A small platform hangs on two ropes, and stands on a compression spring at the end of each, so that both share the weight. Design the seat under one spring.

Datum: underside of the platform's plate, measured downward. The rope ends in an M4 stud that slides through a 4.2 hole in the plate. Round it is the spring: 11 outside, wire 1.3, rate 6.4 N/mm, free length 22, solid at about 9. At rest it is 17 long, with its lower end on your part. Two M4 nuts, 7 across flats, hold the seat from below and set the height.

The platform may sink 4 mm on its spring and no more, and the spring must never go solid. If one rope jams, the seat must pass 400 N straight to the plate. Indoors. 240 a year.

The seat does two jobs: it carries the spring and it ends the spring's travel. Both come from one turned piece, a flange with a sleeve.

The flange is 11.5 across, just over the spring, and 1.5 thick. The nut bears right under it, so it hardly bends. The sleeve is 17 - 4 = 13 long. It meets the plate after 4 mm, when the spring carries 58 N and is still 4 above its solid length.

Beyond that the sleeve takes the load. It is 7.6 outside with a 4.2 bore, or 31.5 mm², so 400 N makes 13 MPa. The spring is 8.4 inside, which leaves 0.4 round the sleeve: enough to move freely, and close enough to keep it upright.

6061-T6 bar is turned and drilled in one set-up and faced to length in a second.

The part in CadQuery (millimetres):

```python
"""Spring seat. Its sleeve meets the platform's plate before the spring is solid.

z points up, from the face that carries the spring; at rest the underside of the plate is at z = 17.
"""

import cadquery as cq

ADJUSTER_D = 4
ROPE_SPRING_D = 11
ROPE_SPRING_L = 17
ROPE_GIVE, SPRING_SEAT_T = 4, 1.5  # a rope's end can move this far each way

SEAT_SLEEVE_D = 7.6
SEAT_SLEEVE_L = ROPE_SPRING_L - ROPE_GIVE
ADJUSTER_HOLE = ADJUSTER_D + 0.2

result = (
    cq.Workplane("XY")
    .circle((ROPE_SPRING_D + 0.5) / 2)
    .extrude(-SPRING_SEAT_T)
    .union(cq.Workplane("XY").circle(SEAT_SLEEVE_D / 2).extrude(SEAT_SLEEVE_L))
    .faces("<Z or >Z")
    .edges()
    .chamfer(0.3)
    .faces(">Z")
    .workplane(origin=(0, 0, SEAT_SLEEVE_L))
    .hole(ADJUSTER_HOLE)
    .faces("<Z or >Z")
    .edges(cq.selectors.RadiusNthSelector(0))
    .chamfer(0.2)
)
```
